Design the outboard half of a toy robot's left shin. It carries the knee's click mechanism and, outside, a track pod that turns endlessly on the same axis. Datum: knee axis at the shin's seam; x outward, y toward the foot, z to the front.

- Knee link: hub 12.4 mm with its toothed face at x = 8.85, and a 5.15 mm bore for a pivot. Its drum, 24 mm across, ends at x = 7.2 and has a 16.4 mm pocket round the hub. A tab 4.2 mm wide reaches y = 15.4, and its rear face at z = -1.5 stops the straight knee.
- Knee pawl: 12.4 mm disc, 1.55 mm thick, its back at x = 10.5. Two ears 3 mm wide reach radius 7.8. Its spring is 8 mm outside, 10 mm free and works at 6.6 mm.
- Pod: inner face at x = 19.6, bearing bore 12.6 mm. Its own pawl has twelve teeth facing inward at x = 25.7, with an equal spring behind, to be held by a 9 mm washer.
- Foot: ankle axis at y = 50.5, z = 10.5. The foot is 17 mm wide, with a 7.3 mm bore and a rubber ring for a 7.1 mm shaft.
- Inboard half: meets this one at x = 0. Its four 2.3 x 8 mm screws stand at (y, z) = (0, 0), (20.6, 2.5), (26, -10) and (32.5, 9.5), each in a 7.4 mm tube with a recess 5.05 mm wide and 1 mm deep for a boss's tip. The tube on the knee's axis also carries the link's inboard end.
- Accent: a trim piece on the shin's front from y = 43 to 51, held between the halves by an eye at y = 39.8, z = 16.2.
- Joints click at about 0.2 N m.
- Yearly need: 50,000.

Knee, pod and ankle all turn about x, so posts, bores and the mould's pull share that direction. Yellow ABS, injection moulded with 1.6 mm walls, takes the screws and the knocks.

The knee's spring stands on the cheek's floor at x = 17.1, which gives its 6.6 mm. Round it a ring with two ear slots guides the pawl. The ring begins at x = 5, while on the free spring the pawl's body stands out to 5.55, so the ears are already in their slots when the leg is laid in.

Outside, the cheek ends at x = 18.7 and clears the pod. A 12.4 mm post runs to x = 25.6 with twelve grooves moulded in its face. From it a 4.8 mm boss reaches x = 33.85, where a screw and the washer hold the pod's spring at 6.6 mm.

A 7.1 mm stub carries the foot. Four screw bosses join the halves, and the one on the knee's axis is also the outboard end of the link's pivot; the inboard half's tube is the other end.

CAD program (FreeCAD, mm):

```python
"""Shin outer left. Drawn as the right one and mirrored: outward is -x here, and the knee's axis stands at y = 53, z = 36."""

import math
import FreeCAD as App
import Part
from FreeCAD import Vector

WALL = 1.6
DRAFT, FINE_DRAFT, SHUT_DRAFT = 1, 0.5, 3  # walls; ribs and bosses; openings where steel shuts on steel
EDGE_R, SOFT_EDGE_R = 0.7, 1.3  # blends on the edges that a child holds
PLAY, LEAD_IN = 0.2, 0.4  # in a running fit; chamfer on a pivot's end
RING_SHAFT = 7.1
PILOT_D = 1.9
BOSS_D = 4.8
SEAT, SEAT_FLOOR = 2.5, 1.5  # a screw's head above the seam, and the floor under it
LEG_X = 18.5
KNEE = (53, 36)
ANKLE = (103.5, 46.5)
POD_X = 48.3
TEETH, DISC_D, TOOTH_ROOT_R, TOOTH_H, TOOTH_TOP, TOOTH_FLANK = 12, 12.4, 4.6, 0.8, 0.5, 50  # both flanks slope: the joint clicks over either way, at about 0.2 N m
TOOTH_GAP = 0.1  # the faces stay apart, so that the teeth seat on both flanks
PAWL_T = 1.55
EAR_W = 3
EAR_R = 7.8
EAR_PLAY = 0.1
EAR_LASH = math.degrees(EAR_PLAY / 2 / EAR_R)  # each slot is turned so far: under the vehicle's weight the ears already bear
SPRING_FITTED = 6.6
HIP_DISC_R = 7
SHIN_HALF = 15
SHIN_FRONT = 66.7
SHIN = [(66, 47.7), (75.8, 49.8), (77.4, 53.6), (104, 58.4), (109.8, 44), (110, 35), (104.6, 26), (106, 5.5), (84, 5.5), (70, 20), (66, 28)]
SHIN_FACETS = [((10, 77, 52.6), (10, 105, 57.4), (15, 100, 43.5))]
HOOD_LINE = [(68.2, 47.8), (68.8, 47.9), (68.8, 50), (68.2, 50)]
SHIN_PLATE = [(64, 38.6), (79.8, 39.2), (81.6, 43.4), (90.6, 44.6), (96.2, 40.8), (108.6, 41.6), (108.6, 35.4), (103.4, 26.2), (104.6, 6.9), (84.8, 6.9), (71.4, 21), (64, 28)]
SHIN_PLATE_HALF = 15.6
SHIN_FLARE = ([(63, 35.6), (76, 35.6), (107.6, 39.8), (108, 35), (103, 26.4), (104.2, 7.4), (85.2, 7.4), (72, 21.4), (63, 28)], 18.7,
              [((15.4, 76, 35.5), (15.4, 107, 39.6), (18.7, 84, 33.4)), ((18.7, 84, 33.4), (17, 106, 36.4), (18.7, 93, 27))])
BAY_HALF, HOOD_HALF, CHEEK_HALF = 11, 7.6, 18.7
CHEEK = [(36.4, 22), (60, 22), (69, 24), (69, 45), (40, 46.8), (35.2, 41)]
CHEEK_BROW = ((13.5, 33.3, 46.5), (13.5, 38.8, 48.1), (18.7, 36, 42.8))
CHEEK_FACETS = [CHEEK_BROW, ((13.5, 42, 46.5), (13.5, 62, 45.2), (18.7, 58, 43)), ((11.5, 35.2, 38), (11.5, 36.3, 24), (18.7, 37, 36)), ((18.7, 60, 43), (18.7, 64, 32), (13, 68, 43))]
KNOB = [(30.4, 42.2), (30.6, 47.6), (33.4, 50), (37, 50), (42, 45.6), (42, 40), (35.4, 37.8)]
KNOB_FACETS = [CHEEK_BROW, ((12.6, 30.4, 43), (13.5, 33.3, 46.5), (18.7, 35, 41))]
CHEEK_ROOM = [(36.4, 22), (66.4, 22), (66.4, 45.1), (39.4, 46.8), (35.2, 41)]
KNEE_BAY = [(26, 54), (45, 54), (45, 42), (SHIN_FRONT, 42), (SHIN_FRONT, 29.4), (70.7, 24.8), (71.1, 17), (26, 17)]
KNEE_BULKHEAD = [(60, 54), (SHIN_FRONT + WALL, 54), (SHIN_FRONT + WALL, 29.8), (72.1, 25.3), (72.6, 14), (60, 14)]
HOOD_BAY = [(40, 54), (SHIN_FRONT, 54), (SHIN_FRONT, 40), (40, 40)]
TAB_WINDOW, TAB_WINDOW_HALF = [(65, 34.45), (70, 34.45), (70, 45), (65, 45)], 2.5
CALF_BAY, CALF_BAY_HALF = [(79, 13), (90, 32), (104, 41.5), (113, 41.5), (113, 2), (79, 2)], 12.4
ANKLE_BAY, ANKLE_BAY_HALF = [(101, 39), (101, 56), (104, 56.65), (113, 56.65), (113, 39)], 8.9
ANKLE_BOSS_D = 11
ANKLE_STUB_END = 2.5
ANKLE_CORE_D = 3.8
ANKLE_CORE_END = 11.6
SHIN_SCREWS, SHIN_PILOT_END = [(85.5, 45.5), (73.6, 38.5), (79, 26)], 11.5
ACCENT_TAPER = ((2.8, 96), (4.9, 104))
ACCENT_KEY = [(90.8, 51.1), (94.8, 51.7), (94.8, 53.3), (90.8, 52.6)]
ACCENT_HALF = 6
ACCENT_NOTCH = [(95.8, 54.6), (95.8, 60), (107, 60), (107, 54.6)]
PAWL_RING_D, PAWL_RING_END, PAWL_RING_WEB = 15.8, 5, [(-4.6, 5), (4.6, 5), (4.6, 12), (-4.6, 12)]  # taller than the pawl stands on the free spring
POD_TEETH_X = 25.7
POD_COLLAR_D = 14.8
FOOT_HALF = 8.5
POD_HALF = 10.2
FAR = 400


def outline(corners, inset=0.0):
    """The corners (u, v) of an outline, drawn in by inset."""
    if sum(a[0] * b[1] - b[0] * a[1] for a, b in zip(corners, [*corners[1:], corners[0]])) < 0:
        corners = corners[::-1]
    points, drawn = [Vector(c[0], c[1], 0) for c in corners], []
    for k, point in enumerate(points):
        u, v = (point - points[k - 1]).normalize(), (points[(k + 1) % len(points)] - point).normalize()
        drawn.append(point + Vector(-u.y - v.y, u.x + v.x, 0) * (inset / (1 + u.dot(v))))
    return drawn


def rectangle(u0, v0, u1, v1):
    return [(u0, v0), (u1, v0), (u1, v1), (u0, v1)]


def polar(centre, radius, angle):
    return (centre[0] + radius * math.cos(math.radians(angle)), centre[1] + radius * math.sin(math.radians(angle)))


def turned(corners, angle, to=(0, 0)):
    """An outline turned about its origin, and moved."""
    return [polar(polar(to, c[0], angle), c[1], angle + 90) for c in corners]


def pulled(corners, start, end, draft=DRAFT, inset=0.0):
    """An outline in y and z extruded between two x; it narrows by the draft, or widens if that is negative."""
    taper = abs(end - start) * math.tan(math.radians(draft))
    base = [Vector(start, p.x, p.y) for p in outline(corners, inset)]
    top = [Vector(end, p.x, p.y) for p in outline(corners, inset + taper)]
    flanks = zip(base, base[1:] + base[:1], top[1:] + top[:1], top)
    faces = [Part.Face(Part.makePolygon([*loop, loop[0]])) for loop in [base, top, *flanks]]
    return Part.Solid(Part.Shell(faces))


def post(at, diameter, start, end, draft=FINE_DRAFT):
    """A round boss or hole of that diameter at its start."""
    length, way = abs(end - start), math.copysign(1, end - start)
    if draft:
        solid = Part.makeCone(diameter / 2, diameter / 2 - length * math.tan(math.radians(draft)), length)
    else:
        solid = Part.makeCylinder(diameter / 2, length)
    solid.Placement = App.Placement(Vector(start, *at), App.Rotation(Vector(0, 1, 0), Vector(0, 0, way), Vector(way, 0, 0)))
    return solid


def trunnion(at, diameter, start, end, draft=0):
    """A post with a lead-in chamfer on its end."""
    solid = post(at, diameter, start, end, draft)
    return solid.makeChamfer(LEAD_IN, [e for e in solid.Edges if abs(e.CenterOfMass.x - end) < 1e-4])


def lead_in(at, diameter, mouth, inward):
    """The chamfer on a bore's mouth."""
    return post(at, diameter + 2 * LEAD_IN, mouth, mouth + inward * (LEAD_IN + 0.2), 45)


def flared(corners, floor, mouth):
    """A seat that has its size at the floor, opens by the draft, and has a lead-in at its mouth."""
    lead = math.copysign(LEAD_IN + abs(mouth - floor) * math.tan(math.radians(FINE_DRAFT)), mouth - floor)
    return [pulled(corners, floor, mouth, -FINE_DRAFT), pulled(corners, mouth - lead, mouth, -45)]


def beyond(point, normal):
    """All that lies on the positive side of a plane."""
    box = Part.makeBox(2 * FAR, 2 * FAR, FAR, Vector(-FAR, -FAR, 0))
    box.Placement = App.Placement(point, App.Rotation(Vector(0, 0, 1), normal))
    return box


def faceted(block, wall=0.0, start=0.0, draft=DRAFT):
    """A drafted extrusion with facets, each cut through three points; with a wall, the room inside it."""
    corners, height, facets = block
    solid = pulled(corners, start, height - wall, draft, wall)
    for p, q, r in facets:
        p, q, r = Vector(*p), Vector(*q), Vector(*r)
        normal = (q - p).cross(r - p).normalize()
        normal = normal * math.copysign(1, normal.x)
        solid = solid.cut(beyond(p - normal * wall, normal))
    return solid


def blended(block, radius=EDGE_R):
    """A faceted block with all its outer edges rounded."""
    solid = faceted(block, radius, -1).Solids[0].makeOffsetShape(radius, 0.0001, inter=True)
    return solid.cut(beyond(Vector(0, 0, 0), Vector(-1, 0, 0)))


def joined(shapes):
    first, *others = [s for shape in shapes for s in shape.Solids]
    return first.multiFuse(others) if others else first


def shell(skins, rooms, inside, screw_bosses):
    """A half shell: the skins less the rooms, in which ribs and bosses are left standing; the screw bosses stand proud of the seam."""
    half = joined(skins).cut(joined(rooms).cut(inside))
    proud = [s for boss in screw_bosses for s in boss.cut(half).Solids if s.BoundBox.XMin < -0.01]
    return joined([half, *proud])


def bosses(spots, top, seat=SEAT):
    """Screw bosses; their tips enter the other half and locate it."""
    return [post(at, BOSS_D, SEAT_FLOOR - seat, top, -FINE_DRAFT) for at in spots]


def pilots(spots, depth, seat=SEAT):
    return [post(at, PILOT_D, SEAT_FLOOR - seat, depth) for at in spots]


def tooth_ridges(height, inner, outer):
    """Twelve radial ridges on the pawl's face, z = 0."""
    slope = math.tan(math.radians(TOOTH_FLANK))
    root = TOOTH_TOP / 2 + TOOTH_H / slope
    section = [(-root, 0), (root, 0), (root - height / slope, height), (height / slope - root, height)]
    ridge = pulled(section, inner, outer, draft=0)
    return [ridge.rotated(Vector(0, 0, 0), Vector(0, 0, 1), (k + 0.5) * 360 / TEETH) for k in range(TEETH)]


def tooth_grooves(place):
    """The pod pawl's teeth seat in these; they are moulded in the face of the pod's post."""
    return [groove.transformed(place.toMatrix()) for groove in tooth_ridges(TOOTH_H + TOOTH_GAP, TOOTH_ROOT_R - 0.3, HIP_DISC_R + 0.3)]


def ear_slots(angle, floor, mouth):
    half = (EAR_W + EAR_PLAY) / 2
    return flared(turned(rectangle(-EAR_R - 2, -half, EAR_R + 2, half), angle - EAR_LASH, KNEE), floor, mouth)


KNEE_SEAT = CHEEK_HALF - WALL  # the spring stands on the cheek's floor
KNEE_TEETH_X = KNEE_SEAT - SPRING_FITTED - PAWL_T


def accent_taper(play):
    (x0, y0), (x1, y1) = ACCENT_TAPER
    return [((x0 + play, y0, 50), (x0 + play, y0, 60), (x1 + play, y1, 60))]


POD_POST_END = POD_TEETH_X + PAWL_T + SPRING_FITTED  # the washer on its end holds the pod's spring


def shin_openings():
    """Bays for the knee and its stop, for the foot, and for the accent."""
    bays = [(KNEE_BAY, BAY_HALF), (HOOD_BAY, HOOD_HALF), (CALF_BAY, CALF_BAY_HALF), (ANKLE_BAY, ANKLE_BAY_HALF)]
    return [pulled(bay, 0, half, SHUT_DRAFT) for bay, half in bays] + [pulled(TAB_WINDOW, 0, TAB_WINDOW_HALF), faceted((ACCENT_NOTCH, ACCENT_HALF, accent_taper(0.1)))]


def shin_half(half_width, skins, rooms, inside, screw_bosses):
    block = (SHIN, half_width, SHIN_FACETS)
    ankle = [post(ANKLE, ANKLE_BOSS_D, FOOT_HALF + PLAY, half_width, -FINE_DRAFT), trunnion(ANKLE, RING_SHAFT, FOOT_HALF + PLAY, ANKLE_STUB_END, FINE_DRAFT)]
    key = pulled(ACCENT_KEY, 0, half_width, -FINE_DRAFT)
    skin = blended(block, SOFT_EDGE_R).cut(pulled(HOOD_LINE, 0, half_width, -DRAFT))
    room = faceted(block, WALL).cut(pulled(KNEE_BULKHEAD, 0, CHEEK_HALF, -DRAFT))
    half = shell([skin, *skins], [room, *rooms, *shin_openings()], [*ankle, key, *inside], screw_bosses)
    return half.cut(post(ANKLE, ANKLE_CORE_D, ANKLE_STUB_END, ANKLE_CORE_END))


def make_shin_outer_right():
    skins = [blended(block) for block in ((SHIN_PLATE, SHIN_PLATE_HALF, []), SHIN_FLARE, (CHEEK, CHEEK_HALF, CHEEK_FACETS), (KNOB, CHEEK_HALF - 0.2, KNOB_FACETS))]
    rooms = [faceted((CHEEK_ROOM, CHEEK_HALF, CHEEK_FACETS), WALL), faceted(SHIN_FLARE, WALL).cut(pulled(KNEE_BULKHEAD, 0, CHEEK_HALF, -DRAFT))]
    web = pulled(turned(PAWL_RING_WEB, 0, KNEE), HOOD_HALF + 0.4, CHEEK_HALF, -FINE_DRAFT)
    ring = joined([post(KNEE, PAWL_RING_D, PAWL_RING_END, CHEEK_HALF, -FINE_DRAFT), web])
    ring = ring.cut([post(KNEE, DISC_D + 0.5, PAWL_RING_END, CHEEK_HALF), lead_in(KNEE, DISC_D + 0.4, PAWL_RING_END, 1), *ear_slots(0, KNEE_TEETH_X + PAWL_T + TOOTH_H + 0.3, PAWL_RING_END)])
    collar_end, face = POD_X - POD_HALF - LEG_X - PLAY / 2, POD_TEETH_X - TOOTH_GAP
    half = shin_half(SHIN_HALF, skins, rooms, ring.Solids, bosses([*SHIN_SCREWS, KNEE], CHEEK_HALF))
    half = joined([half, post(KNEE, POD_COLLAR_D, collar_end, KNEE_SEAT + 0.1, -DRAFT), post(KNEE, DISC_D, face, CHEEK_HALF, -FINE_DRAFT)])
    teeth_place = App.Placement(Vector(POD_TEETH_X, *KNEE), App.Rotation(Vector(0, 1, 0), -90))
    half = half.cut([post(KNEE, 2 * TOOTH_ROOT_R - PLAY, face, CHEEK_HALF), *tooth_grooves(teeth_place)])
    half = joined([half, post(KNEE, BOSS_D, POD_POST_END, CHEEK_HALF - 0.5, -FINE_DRAFT)])
    half = half.cut([post(KNEE, PILOT_D, POD_POST_END, collar_end + 2), *pilots([*SHIN_SCREWS, KNEE], SHIN_PILOT_END)])
    return half.removeSplitter()


build = make_shin_outer_right()

result = build.mirror(Vector(0, 0, 0), Vector(1, 0, 0))
Part.show(result)
```
